A drag chain brings cables to a moving bridge. This part holds the chain's last piece and the cables that leave it. Datum: the centre of the bridge's end face, seen from outside; x to the right, y inward, z up.

- The end face is 70 wide and 60 high, with edges chamfered 0.8. It has M5 threads at x ±18, z 0. The right side has one more, 8 mm behind the end face, at z -14.
- Last chain pivot: x 105, y -25, z -14. The end piece is 28 high, runs left from there and has two M4 holes, 30 from the pivot and 11 either side.
- The chain comes down toward the bridge at 8 to 11.6 degrees. No pivot may bend backwards.
- Cables of 10, 8, 6.5 and 6.5 mm go on to the left, level, at z -38, and must be tied down.
- Loose chain and cables weigh about 12 N. Four a year.

Light load and many directions suit bent sheet: 3 mm 304, laser-cut.

The chain arrives at up to 11.6 degrees, so the end piece lies on a 12 degree ramp. Being steeper than the chain, it keeps the last pivot bending the right way. The ramp runs down to a level shelf at z -38, which narrows to a tongue 31 mm wide. That is the sum of the four cables, which lie on it side by side while ties go round both.

Two screws in the end face share one line, and the shelf's weight would tilt the plate about it. A tab round the corner takes the third screw, 14 mm lower. The tab stands 2 mm off the side, on washers. Without that gap the 3 mm inside radius of the bend would foul the block's edge.

CAD program (build123d, mm):

```python
"""X chain bracket. On the end of the bridge, with a tab round the block's corner. Its shelf has a ramp for the chain and a tongue for the cable ties."""

import math
from collections import namedtuple
from build123d import *

CLEAR = {3: 3.4, 4: 4.5, 5: 5.5, 6: 6.6, 8: 9}
THIN = 3
PLATE = 5
RAIL_Y = 1000
BEAM = 40  # catalogue profile 40 x 40, slot 8, sawn from mill lengths
FOOT_H = 30
AXIS_Z = FOOT_H + BEAM + PLATE
Y_PROFILE_L = 1970
AXIS_W = 60
BLOCK_L = 60
BLOCK_W = 70
BLOCK_H = 60
PULLEY_Z = BLOCK_H / 2
SIDE_GRID = (44, 28)
END_HOLE_Y = 18
CARRIAGE_TOP = 72
BRIDGE_X, X_TRAVEL = 45, (-940, 930)
HEAD_Y, Y_TRAVEL = 420, (-850, 850)
ADAPTER_T = 8
BRIDGE_Z = AXIS_Z + CARRIAGE_TOP + ADAPTER_T
Chain = namedtuple("Chain", "name pitch width height wall bar floor bend camber links start end holes travel")
X_CHAIN = Chain("X", 33.3, 63, 28, 6.5, 13, 3.5, 25.7, 0.5, 80, (-915, 62), (BRIDGE_X + 105, 171),
                [(-30, -11), (-30, 11)], [x - BRIDGE_X for x in X_TRAVEL])
Y_CHAIN = Chain("Y", 30.5, 26, 24, 5, 15, 3, 37, 0.2, 69, (-880, 167), (HEAD_Y + 12, 257),
                [(-22, 0), (-34, 0)], [y - HEAD_Y for y in Y_TRAVEL])
X_CHAIN_OFF, Y_CHAIN_OFF = 40, 27  # from the profile's side to the chain's middle
RAMP = 12  # the X chain comes down at 8 to 11.6 degrees and its moving end lies steeper, so that no pivot bends backwards
SHELF_Z = AXIS_Z + CARRIAGE_TOP  # the cables run level from the shelf across the carriage
TAB_WASHERS = 2
GREY, EARTH = "#7d8590 plastic", "#5c7038 plastic"  # earth leads
ORANGE = "orange rubber"
LEADS = {"Y motor": (10, ORANGE, -18, -18), "Y encoder": (8, GREY, -5.5, -3),
         "power trunk": (6.5, GREY, 4, 10), "signal trunk": (6.5, GREY, 13, 22), "bridge earth": (3.2, EARTH, 21, 31),
         "X motor": (10, ORANGE, None, -58), "X encoder": (8, GREY, None, -40),
         "X far limit": (2.5, GREY, None, 46), "X near limit": (2.5, GREY, None, 60), "frame earth": (3.2, EARTH, None, 71)}
TIE_XS = (-38, -16)
TIED, TONGUE_Y = ("Y motor", "Y encoder", "power trunk", "signal trunk"), -42  # side by side on the shelf's tongue, from its outer edge
TONGUE_W = sum(LEADS[name][0] for name in TIED)
UP = (0, 0, 1)
RIGHT = (1, 0, 0)
BACK = (0, 1, 0)
BOTH = (-1, 1)
HANGING = (Align.CENTER, Align.CENTER, Align.MAX)


def at(point, way=UP, x=None):
    """A place whose z axis points along way."""
    return Location(Plane(origin=point, z_dir=way, x_dir=x or (BACK if way[0] else RIGHT)))


def outline(corners):
    """A face through corners (x, y), or (x, y, radius) where they are rounded."""
    area = sum(a[0] * b[1] - a[1] * b[0] for a, b in zip(corners, corners[1:] + corners[:1]))
    with BuildSketch() as face:
        Polygon(*[c[:2] for c in corners[::1 if area > 0 else -1]], align=None)
        for x, y, radius in (c for c in corners if len(c) == 3):
            fillet(face.vertices().sort_by_distance((x, y, 0))[0], radius)
    return face.sketch


def fold_section(middle, t):
    """The edge of a sheet that is bent along its middle line."""
    ways = [(Vector(b) - Vector(a)).normalized() for a, b in zip(middle, middle[1:])]
    sides = {-1: [], 1: []}
    for point, before, after in zip(middle, ways[:1] + ways, ways + ways[-1:]):
        turn = round(before.cross(after).Z, 6)
        across = Vector(UP).cross(before + after) / (1 + before.dot(after)) * t / 2
        for side, corners in sides.items():
            x, y, _ = Vector(point) + across * side
            corners.append((x, y, t if turn * side > 0 else 2 * t) if turn else (x, y))
    return outline(sides[-1] + sides[1][::-1])


def drill(places, d, depth):
    with Locations(*places):
        Cylinder(d / 2, depth, align=HANGING, mode=Mode.SUBTRACT)


TAB_HOLE = at((BLOCK_W / 2 + TAB_WASHERS + THIN, (BLOCK_L - SIDE_GRID[0]) / 2, -SIDE_GRID[1] / 2), RIGHT)
BRIDGE_END = Y_PROFILE_L / 2 + BLOCK_L
X_CHAIN_Y, Y_CHAIN_X = -RAIL_Y - AXIS_W / 2 - X_CHAIN_OFF, -AXIS_W / 2 - Y_CHAIN_OFF
X_BRACKET = Pos(BRIDGE_X, -BRIDGE_END, BRIDGE_Z + PULLEY_Z)
CHAIN_PLANES = {"X": Pos(0, X_CHAIN_Y, 0), "Y": Pos(BRIDGE_X + Y_CHAIN_X, 0, 0) * Rot(0, 0, 90)}
MOVING_ENDS = {chain.name: CHAIN_PLANES[chain.name] * Pos(chain.end[0], 0, chain.end[1]) * turn
               for chain, turn in ((X_CHAIN, Rot(0, -RAMP, 0)), (Y_CHAIN, Rot(180, 0, 0)))}

left, right, top, foot, tab = -29, 30, 12, -22, BLOCK_W / 2 + TAB_WASHERS + THIN / 2
end, middle, inner, outer = X_BRACKET.inverse() * MOVING_ENDS["X"], SHELF_Z - X_BRACKET.position.Z - THIN / 2, -9, -58
tip = (end * Pos(-17, 0, -(X_CHAIN.height + THIN) / 2)).position
knee = tip.X - (tip.Z - middle) / math.tan(math.radians(RAMP))
root, tongue, edge = TIE_XS[1] + 8, TIE_XS[0] - 6, TONGUE_Y + TONGUE_W
plan = [(root, inner), (root, edge), (tongue, edge, 2), (tongue, TONGUE_Y, 2), (knee - 22, TONGUE_Y, 5), (knee - 12, outer, 3),
        (knee - 5, outer), (knee - 5, inner)]  # under the cables
with BuildPart() as bracket:
    extrude(Plane.XZ.offset(-inner) * fold_section([(knee - 5, middle), (knee, middle), (tip.X, tip.Z)], THIN), inner - outer)
    fillet(bracket.faces().sort_by(Axis.X)[-1].edges().sort_by(SortBy.LENGTH)[:2], 3)
    extrude(Plane.XY.offset(middle) * outline(plan), THIN / 2, both=True)
    extrude(Plane.YZ.offset(root) * fold_section([(-THIN / 2, top), (-THIN / 2, middle), (inner, middle)], THIN), right - root)
    extrude(Plane.XY.offset(top) * fold_section([(left, -THIN / 2), (tab, -THIN / 2), (tab, 17)], THIN), foot - top)
    drill([at((side * END_HOLE_Y, 0, 0), BACK) for side in BOTH] + [TAB_HOLE], CLEAR[5], THIN)
    drill([end * Pos(x, y, -X_CHAIN.height / 2) for x, y in X_CHAIN.holes], CLEAR[4], THIN)

result = bracket.part
```
